- A ring round the start button in the lid of a robot vacuum. It frames the button and keeps it from falling out when the robot is turned over.
- Datum: the flat deck under the lid's top plate, z = 0, on the button's axis.
- The top plate is 3 mm thick and glued to the deck. Its hole is 26.2 mm across, widened to 29.6 mm for the lowest 1.05 mm.
- The button has a 21 mm cap that stands up to z = 3.5, and a flange 23.2 mm across between z = 0.5 and 1.6. It moves down 0.25 mm and must be stopped after less than 0.5 mm upward.
- Loads: the button's weight, and a thumb that lands beside it.
- Visible, in a dry room, wiped with a damp cloth.
- 100,000 a year.

The ring has to hold the button down and be held down itself, without screws or glue in view. The top plate can do that. A flange 29 mm across and 1 mm thick lies in the plate's widened hole, with 0.05 mm over it, and is trapped when the plate goes on.

Inside, a lip with a 21.3 mm bore starts at z = 1.95. It overlaps the button's flange by 0.95 mm all round and stops it after 0.35 mm. The cap has 0.15 mm of room at each side. Below the lip the ring opens to 23.7 mm, so the flange moves freely.

The top stands 0.4 mm proud of the plate and is chamfered, so a finger finds the button. I mould it in ABS, which takes paint well, and gate it on the flange, where nobody sees the mark.

The part in CadQuery (millimetres):

```python
"""Bezel."""

import cadquery as cq

PLATE_T = 3
BEZEL_D = 26
BUTTON_D = 21
BEZEL_FLANGE, BUTTON_RIM = (29, 1), 1.1  # the bezel stands on the deck, and the top plate traps its flange
BUTTON_PLAY = 0.35
BUTTON_FLANGE = (0.5, 1.6)

r, bore, roof = BEZEL_D / 2, BUTTON_D / 2 + 0.15, BUTTON_FLANGE[1] + BUTTON_PLAY
room, flange, t = bore + BUTTON_RIM + 0.1, BEZEL_FLANGE[0] / 2, BEZEL_FLANGE[1]
bezel = (
    cq.Workplane("XZ")
    .polyline([
        (room, 0), (flange, 0), (flange, t), (r, t), (r, PLATE_T),
        (r - 0.5, PLATE_T + 0.4), (bore, PLATE_T + 0.4), (bore, roof), (room, roof),
    ])
    .close()
    .revolve(360, (0, 0), (0, 1))
)

result = bezel
```
